We need a closure for the underside of a robot arm's cast base, so that dirt and fingers stay away from the cables inside. The base stands on a flat pedestal, indoors.

Take the floor plane and the base's vertical axis as datum. The opening is 172 mm across. Round it lies a recess of 197 mm diameter, 5 mm deep from the floor plane. Six M4 threads open into the recess on a 184 mm circle, the first at 30° and then every 60°. Everything, screw heads of 2.2 mm included, must stay above the floor plane, or the base will rock.

The part carries none of the arm's load. It comes off for service. 300 a year.

Nothing loads this part, so a flat disc will do. I cut it by laser from 2 mm 5052 aluminium sheet, which needs no tool at 300 a year and doesn't rust.

The depth settles the thickness: 5 mm of recess less 2 mm of plate leaves 3 mm, and the 2.2 mm heads stay 0.8 mm clear of the floor.

A diameter of 196 mm leaves 0.5 mm all round in the recess and covers 12 mm of ledge outside the opening. The six holes are 4.5 mm, which gives the M4 screws room for the casting's machining scatter, and 3.75 mm of metal remains between each hole and the edge.

The model, in FreeCAD:

```python
"""Base plate."""

import math

import FreeCAD as App
import Part
from FreeCAD import Vector

CLEARANCE = {2: 2.4, 2.5: 2.9, 3: 3.4, 4: 4.5, 5: 5.5, 6: 6.6, 8: 9, 10: 11}


def spaced(count, first=0.0):
    return [first + 360 * k / count for k in range(count)]


def polar(r, angle, z=0.0):
    return Vector(r * math.cos(math.radians(angle)), r * math.sin(math.radians(angle)), z)


def ring_of(circle, angles, z=0.0):
    return [polar(circle / 2, a, z) for a in angles]


PLATE_D = 196
PLATE_T = 2
PLATE_CIRCLE = 184
PLATE_ANGLES = spaced(6, 30)


def make_base_plate():
    """Closes the base from below. z = 0 is the plate's underside, which lies 3 mm above the floor plane."""
    plate = Part.makeCylinder(PLATE_D / 2, PLATE_T)
    holes = [
        Part.makeCylinder(CLEARANCE[4] / 2, PLATE_T + 2, p)
        for p in ring_of(PLATE_CIRCLE, PLATE_ANGLES, -1)
    ]
    return plate.cut(holes)


result = make_base_plate()
Part.show(result)
```
